- Stator core for the motor that drives a vacuum pump's rotor at 36,000 rpm.
- Inside it turns a two-pole magnet, 30 mm long, in a sleeve 39.2 mm across. The air gap is to be 0.4 mm.
- The winding has three phases, 47 V and 4.75 A each at 600 Hz, with three 0.8 mm wires in parallel. It is laid in from the bore; its end turns may reach 68 mm across.
- Torque to hold: 0.3 N·m; running up takes 670 W / 3,770 rad/s = 0.18 N·m.
- An aluminium column, bore 80 mm H6, is lowered over the core at 140 °C and must grip it at 80 °C. It also carries the heat away.
- Wires from the bearing above must get past between core and column, on two opposite sides: eight AWG24 on one, four AWG28 on the other. The spacing rings at both ends have 16 mm wide notches there.
- Vacuum, purged with nitrogen.
- One per pump, 400 a year.

At 600 Hz solid iron would heat up from eddy currents, so the core is a bonded stack of 0.35 mm electrical steel, 30 mm long to match the magnet.

Three phases and two poles with two slots for each give 12 slots. Their mouths are 2 mm wide, which lets 0.8 mm wire in from the bore.

A two-pole magnet sends half its flux round each side of the core. To run no denser than the 5 mm teeth, the iron behind the slots should be 5 × 12 / 2π = 9.5 mm thick. It is 12 mm over most of the circumference. Two flats, 73 mm apart, cut it to about 8.6 mm at their middles, where the field is some 10% denser than in the teeth. I accept that: the flats give the wires a passage 3.5 mm deep, away from the turning shaft.

The bore is ground to 40 mm and the outside to 80.1 mm. The flats take about a quarter of the contact with the column; the rest holds the small torque and conducts the heat.

The part in CadQuery (millimetres):

```python
"""Motor core."""

import cadquery as cq

CORE_D = 80
CORE_BORE = 40
CORE_TIGHT = 0.1
MOTOR_T = 30
SLOTS, TOOTH_W, SLOT_D, SLOT_MOUTH = 12, 5, (43, 56), 2
CORE_FLAT = 36.5


def motor_slots(liner):
    teeth = (
        cq.Workplane("XY")
        .polarArray(CORE_D / 4, 0, 360, SLOTS)
        .rect(CORE_D / 4, TOOTH_W + 2 * liner)
        .extrude(MOTOR_T)
    )
    return (
        cq.Workplane("XY")
        .circle(SLOT_D[1] / 2 - liner)
        .circle(SLOT_D[0] / 2 + liner)
        .extrude(MOTOR_T)
        .cut(teeth)
    )


stock = 0

slots = motor_slots(0)
mouths = (
    cq.Workplane("XY")
    .polarArray(SLOT_D[0] / 2, 180 / SLOTS, 360, SLOTS)
    .rect(SLOT_D[0] - CORE_BORE + 1, SLOT_MOUTH)
    .extrude(MOTOR_T)
)
flats = cq.Workplane("XY").rect(2 * CORE_FLAT, 2 * CORE_D).extrude(MOTOR_T)

core = (
    cq.Workplane("XY")
    .circle((CORE_D + CORE_TIGHT) / 2 + stock)
    .circle(CORE_BORE / 2 - stock)
    .extrude(MOTOR_T)
    .cut(slots)
    .cut(mouths)
    .intersect(flats)
)

result = core
```
